A wheel fork turns on a vertical hollow shaft, of which 800 are needed a year. From the fork plate's top as datum, a bearing of 25 x 42 x 9 mm starts at 8 mm and carries the weight, a 25 mm pulley bore with an 8 x 7 mm key lies between 17 and 43 mm, and a floating bearing of 20 x 32 x 7 mm starts at 59 mm; above it sit an encoder ring and, up to 95 mm, a slip ring's cup, both with D-shaped 20 mm bores, 19 mm over the flat. The plate has M5 screws at ±17 and ±14 mm and holes for two 6 mm pins, one a stop, at 30 mm radius. Plugs of 10 x 7 mm pass down the shaft and leave sideways over the plate, which has a groove 3 mm deep and, 21 to 33.5 mm from the axis, an opening through which they go down. The floor, 117 mm below, brings 270 N upward and 160 N sideways; steering takes 12 N m.

Leads inside, bearings outside: the bore is 14 mm, since a 10 x 7 plug measures 12.2 mm across its corners. C45 gives firm seats and threads. Both bearing seats are turned in one chucking, so they run true.

The foot is a 70 mm flange, 7 mm thick, wide enough for screws and pins. A 30 mm collar above it lifts the lower bearing's inner ring and so passes the weight on.

The keyway leaves only 1.5 mm of wall. At its lower end the bending is 160 × 129.5 / 50 × 41.5 = 17 N m. On about 1,045 mm³ that is 16 MPa. The steering's 12 N m also shears the thin wall, which closes a tube of about 283 mm² mean area, with 12,000 / (2 × 283 × 1.5) = 14 MPa. Together that makes √(16² + 3 × 14²) = 29 MPa, about a tenth of C45's yield point, so the thin wall is no worry.

A groove takes a circlip above the upper bearing. One flat, on the key's side, clocks encoder and slip ring. Under the flange a duct 16 mm wide and 5.5 mm deep leads the cables out, and the bore opens there as a cone for their bend. The pin holes are reamed 5.98, so the pins can't drop onto the tyre.

CAD program (build123d, mm):

```python
"""Steering shaft. z counts from the floor, so the fork plate's top lies at z = 117."""

import math
from build123d import *

DOWN = (Align.CENTER, Align.CENTER, Align.MAX)


def sin(a):
    return math.sin(math.radians(a))


def cos(a):
    return math.cos(math.radians(a))


def tan(a):
    return math.tan(math.radians(a))


def ring(d, count, start=0):
    return [(d / 2 * cos(start + 360 * k / count), d / 2 * sin(start + 360 * k / count)) for k in range(count)]


def grid(xs, ys):
    return [(x, y) for x in xs for y in ys]


def both(v, about=0):
    return (about - v, about + v)


WHEEL_D = 110
CARRIER_TOP = 57
DUCT_W = 16
DUCT_H = 5.5
DUCT_X = (-33.5, -21)
FORK_Z = WHEEL_D / 2 + CARRIER_TOP
FORK_T = 5
FLANGE_D, FLANGE_T, FLANGE_SCREWS = 70, 7, grid(both(17), both(14))
STOP_R = 30
FLANGE_PINS = ring(2 * STOP_R, 3)[1:]
FLANGE_PIN_D = 6
FLANGE_PIN_HOLE = FLANGE_PIN_D - 0.02  # reamed tight on the m6 pins, which stand over the tyre with nothing under them
LOWER_BEARING, LOWER_BEARING_Z = (25, 42, 9), 125  # 6905
UPPER_BEARING, UPPER_BEARING_Z = (20, 32, 7), 176  # 6804
SHAFT_BORE = 14
SHAFT_TOP = 212
PULLEY_BORE = LOWER_BEARING[0]
SHAFT_FLAT, SHAFT_FLAT_Z = 9, 185.5  # on the key's side; it clocks the encoder's ring and turns the slip ring
KEY, KEY_Z = (8, 7, 20, 4), 148  # DIN 6885 A: width, height, length, depth in the shaft
STEERING_CLIP, STEERING_CLIP_Z = (19, 1.2, 1.3), UPPER_BEARING_Z + UPPER_BEARING[2]  # DIN 471 20 x 1.2: groove diameter, thickness, groove width


def slot(x, y, length, width, angle=0):
    with BuildSketch() as sketch:
        with Locations((x, y)):
            SlotOverall(length, width, rotation=angle)
    return sketch.sketch


def cut(sketches, plane, deep):
    """Cuts sketches from a plane down into the part."""
    for sketch in sketches:
        extrude(plane * sketch, amount=deep, dir=-plane.z_dir, mode=Mode.SUBTRACT)


def holes(points, d, plane, deep, sink=0, point=False):
    """Holes from a plane down into the part, with a 90 degree countersink or a drill's point."""
    with Locations(*[plane.location * Pos(*p) for p in points]):
        Cylinder(d / 2, deep, align=DOWN, mode=Mode.SUBTRACT)
        if sink:
            Cone(d / 2, sink / 2, (sink - d) / 2, align=DOWN, mode=Mode.SUBTRACT)
        if point:
            with Locations((0, 0, -deep)):
                Cone(0, d / 2, d / 2 / tan(70), align=DOWN, mode=Mode.SUBTRACT)


def turned(profile, chamfers={}):
    """Revolves (diameter, z) corners about z; chamfers gives the size by the corner's number."""
    points = [(d / 2, z) for d, z in profile]
    with BuildSketch(Plane.XZ) as section:
        Polygon(*points, align=None)
        for k, size in chamfers.items():
            chamfer(section.vertices().sort_by_distance(points[k])[0], size)
    revolve(section.sketch, Axis.Z)


def level(z):
    return Plane.XY.offset(z)


def under(z):
    """A face that looks down; its y runs against the piece's."""
    return Plane((0, 0, z), x_dir=(1, 0, 0), z_dir=(0, 0, -1))


def lead_slot(x0, x1):
    return slot((x0 + x1) / 2, 0, x1 - x0, DUCT_W)


SHAFT_FOOT, SHAFT_MOUTH = FORK_Z + FORK_T, 8  # the bore opens as a cone, round which the leads bend


def key_face(d):
    """It touches a shaft on its +x side; its own x runs up the shaft."""
    return Plane((d / 2, 0, 0), x_dir=(0, 0, 1), z_dir=(1, 0, 0))


def key_seat(key, z):
    return slot(z, 0, key[2], key[0])


def duct():
    """Its upper part lies in the flange, its lower in the fork plate."""
    return lead_slot(DUCT_X[0], DUCT_W / 2)


low, flange = LOWER_BEARING_Z, SHAFT_FOOT + FLANGE_T
steps = [(FLANGE_D, SHAFT_FOOT, flange), (30, flange, low), (LOWER_BEARING[0], low, low + LOWER_BEARING[2]),
         (PULLEY_BORE - 0.03, low + LOWER_BEARING[2] + 1, UPPER_BEARING_Z), (UPPER_BEARING[0], UPPER_BEARING_Z, SHAFT_TOP)]
with BuildPart() as shaft:
    turned([(SHAFT_BORE, SHAFT_FOOT), *[(d, z) for d, a, b in steps for z in (a, b)], (SHAFT_BORE, SHAFT_TOP)], {0: SHAFT_MOUTH, 1: 0.3, 2: 0.4, 8: 0.7, 10: 0.5, 11: 0.8})
    with BuildSketch(level(STEERING_CLIP_Z)):
        Circle(UPPER_BEARING[0])
        Circle(STEERING_CLIP[0] / 2, mode=Mode.SUBTRACT)
    extrude(amount=STEERING_CLIP[2], mode=Mode.SUBTRACT)
    cut([key_seat(KEY, KEY_Z)], key_face(PULLEY_BORE), KEY[3])
    with Locations((SHAFT_FLAT, 0, SHAFT_FLAT_Z)):
        Box(UPPER_BEARING[0], UPPER_BEARING[0], SHAFT_TOP - SHAFT_FLAT_Z, align=(Align.MIN, Align.CENTER, Align.MIN), mode=Mode.SUBTRACT)
    cut([duct()], under(SHAFT_FOOT), DUCT_H)
    holes(FLANGE_SCREWS, 5, level(flange), FLANGE_T)
    holes(FLANGE_PINS, FLANGE_PIN_HOLE, level(flange), FLANGE_T)

result = shaft.part
```
